The cable clamp of an outdoor plug closes two jaws on a round rubber jacket, 10 to 17 mm. Design the jaw on the screw-head side; we need 200,000 a year.

Use the cable's axis and the clamp's mid-plane as datums. The jaw slides square to the cable in a window 11.2 mm long along the axis. Two posts flank the cable, from 11 to 21 mm either side of it, and are 8.6 mm wide in the closing direction. Two blunt 3.5 × 30 mm screws, 15.3 mm either side of the cable, pass through the posts into the opposite jaw, which has the same cable face. Their heads are 6.1 mm across and 2.5 mm high. The screws need at least 5 mm in that jaw on the thickest cable.

Together the jaws hold an 80 N pull, which pushes them against the window's rear edge.

Half the pull, 40 N, reaches this jaw, so grip matters more than strength. PA6 does not corrode and can be moulded in many cavities.

The jaw is 10.8 mm wide, 0.4 mm less than the window. A tongue 20 mm wide passes between the posts and ends in a cradle 17 mm wide and 3.5 mm deep. When the two tongues meet, 7 mm is left between the cradles, so even a 10 mm cable is squeezed first. Two pockets core out the tongue and leave three ribs, 2 mm thick, that bite the jacket.

The screws have 3.9 mm clearance holes. Their heads sit in 6.6 mm recesses, only 2.5 mm above the jaw's inner face. On 17 mm cable the inner faces are 22 mm apart, which leaves 5.5 mm of screw for the opposite jaw. The arched back is 11 mm high at the middle, and all holes lie along the mould's pull.

The model, in CadQuery:

```python
"""Upper jaw, on the screw-head side.

The origin is the middle of its inner face, not the cable's axis: the cable runs along x, the back is toward +z, the cradle toward -z.
"""

from math import radians, tan
import cadquery as cq

WALL = 2.5
DRAFT = 0.6
NUT_R = 24
JAW_W, JAW_L, JAW_BACK_L, JAW_EAR_T, JAW_CROWN = 10.8, 43.6, 38.6, 5.5, 11
TONGUE_W, HORN_H, CRADLE_H, CRADLE_W, JAW_RIB_T = 20, 6, 2.5, 17, 2
CLAMP_SPAN = 30.6
CLAMP_SEAT = 2.5
HEAD_ROOM_D = 6.6
SCREW_CLEAR = 3.9


def lean(length, angle=DRAFT):
    return abs(length) * tan(radians(angle))


def jaw_pockets(widest_hole):
    """Two pockets core out a jaw and leave three ribs that bite the jacket."""
    width = (JAW_W - 3 * JAW_RIB_T) / 2
    crown = (
        cq.Workplane("YZ", origin=(0, 0, JAW_CROWN - WALL - JAW_BACK_L))
        .circle(JAW_BACK_L)
        .extrude(JAW_W / 2, both=True)
    )
    return (
        cq.Workplane("XY", origin=(0, 0, -HORN_H))
        .rarray(width + JAW_RIB_T, 1, 2, 1)
        .rect(width, CLAMP_SPAN - widest_hole - 3)
        .extrude(HORN_H + JAW_CROWN, taper=DRAFT)
        .intersect(crown)
    )


hole_d = SCREW_CLEAR
head_d = HEAD_ROOM_D

tongue = TONGUE_W / 2
half, less = JAW_W / 2, lean(JAW_CROWN)

section = (
    cq.Workplane("XZ")
    .polyline([
        (half, 0),
        (half - less, JAW_CROWN + 1),
        (less - half, JAW_CROWN + 1),
        (-half, 0),
        (less - half, -JAW_CROWN),
        (half - less, -JAW_CROWN),
    ])
    .close()
    .extrude(JAW_L, both=True)
)

jaw = (
    cq.Workplane("YZ")
    .moveTo(-JAW_BACK_L / 2, JAW_EAR_T)
    .threePointArc((0, JAW_CROWN), (JAW_BACK_L / 2, JAW_EAR_T))
    .radiusArc((JAW_L / 2, 0), NUT_R)
    .lineTo(tongue, 0)
    .lineTo(tongue - 0.3, -HORN_H)
    .lineTo(CRADLE_W / 2, -HORN_H)
    .threePointArc((0, -CRADLE_H), (-CRADLE_W / 2, -HORN_H))
    .lineTo(0.3 - tongue, -HORN_H)
    .lineTo(-tongue, 0)
    .lineTo(-JAW_L / 2, 0)
    .radiusArc((-JAW_BACK_L / 2, JAW_EAR_T), NUT_R)
    .close()
    .extrude(JAW_W, both=True)
    .intersect(section)
)
jaw = jaw.edges().filter(lambda e: e.Center().z > 1).fillet(0.4)
jaw = jaw.cut(jaw_pockets(max(hole_d, head_d)))

holes = (
    cq.Workplane("XY")
    .rarray(1, CLAMP_SPAN, 1, 2)
    .circle(hole_d / 2)
    .extrude(2 * JAW_CROWN, both=True)
)
head_room = (
    cq.Workplane("XY", origin=(0, 0, CLAMP_SEAT))
    .rarray(1, CLAMP_SPAN, 1, 2)
    .circle(head_d / 2)
    .extrude(JAW_CROWN, taper=-DRAFT)
)

result = jaw.cut(holes).cut(head_room)
```
